Link from the top of a thyristor chip to a power terminal, inside a gel-filled module.

- Datum: centre of the top face of the molybdenum plate on the chip; z up.
- Start: that plate, 8 mm square, without its corner beyond x = 2, y = 2. A trigger post with a 1.2 mm head stands on it at (2.8, 0).
- End: the terminal's flat foot, x -4.4 to 0, y 6.75 to 14.25, top face at z = -0.2. The terminal bends upward from x = 0.
- Between them lies the chip's rim, at y = 5.15, z = -0.4. It is up to 1200 V from the link.
- Room: case wall at x = -6.2; gel surface at z = 7.8.
- Current: 79 A rms in half waves. Fault: 1.5 kA for 10 ms, or 11,250 A²s.
- Several warm-ups a day for ten years. No outside force.
- Chips and terminals are soldered in one reflow.
- 100,000 a year.

A flat strip would pass only 0.4 mm above the chip's rim, at up to 1200 V, so the link has to arch.

It is a copper strip, 4 x 1 mm, trimmed and bent in a progressive die. The foot offers 4.4 mm of flat width, which 4 mm nearly fills while staying off the terminal's bend. On 4 mm² the fault gives 11,250 / 4² = 703 A²s/mm⁴ and warms the copper by under 5 K.

The crest's underside is 1.5 mm above the plate. Where the strip crosses the rim, its nearest point is on the far ramp, 1.7 mm away. Both ramps are at 45 degrees with 0.8 mm inside bend radii, and the far one runs 0.2 mm lower to meet the foot.

Each end has a level landing nearly 6 mm long and 4 mm wide, so the strip sits flat on its solder during the reflow. The arch can also flex a little as the parts warm. Copper solders well without plating, and the gel then covers it.

CAD program (build123d, mm):

```python
"""Cathode bridge 1. The origin here is at x = -2, y = 0, z = 0 from the brief's datum, so the strip lies at x -4 to 0 there."""

from build123d import *

BASE_T = 3
TERMINAL_T = 1
BEND_R = 0.8
CERAMIC_T = 0.63
FOIL_T = 0.3
TRACK_Z = BASE_T + FOIL_T + CERAMIC_T
CIRCUIT_Z = TRACK_Z + FOIL_T
CHIP_T = 0.4
CAP = 8
MOLY_T = 0.4
CHIP_Z = CIRCUIT_Z + MOLY_T
CATHODE_Z = CHIP_Z + CHIP_T
BRIDGE_Z = CATHODE_Z + MOLY_T
BRIDGE_T, BRIDGE_W, BRIDGE_END = 1, 4, 14
ARCH_Y, ARCH_H, CREST_L = 2.3, 1.5, 2.1  # ramps of 45 degrees
BRIDGE_DROPS = [BRIDGE_Z - CIRCUIT_Z - TERMINAL_T, BRIDGE_Z - CIRCUIT_Z]


def arch(drop):
    """Middle line of a bridge, from the chip over its rim to a foot that lies lower by drop."""
    z, crest_end = BRIDGE_T / 2, ARCH_Y + ARCH_H + CREST_L
    return [(-CAP / 2, z), (ARCH_Y, z), (ARCH_Y + ARCH_H, z + ARCH_H), (crest_end, z + ARCH_H),
            (crest_end + ARCH_H + drop, z - drop), (BRIDGE_END, z - drop)]


plane = Plane.YZ
middle_line = arch(BRIDGE_DROPS[0])
thickness = BRIDGE_T
width = BRIDGE_W

with BuildPart() as strip:
    with BuildSketch(plane):
        with BuildLine():
            FilletPolyline(*middle_line, radius=BEND_R + thickness / 2)
        trace(line_width=thickness)
    extrude(amount=width / 2, both=True)

result = strip.part
```
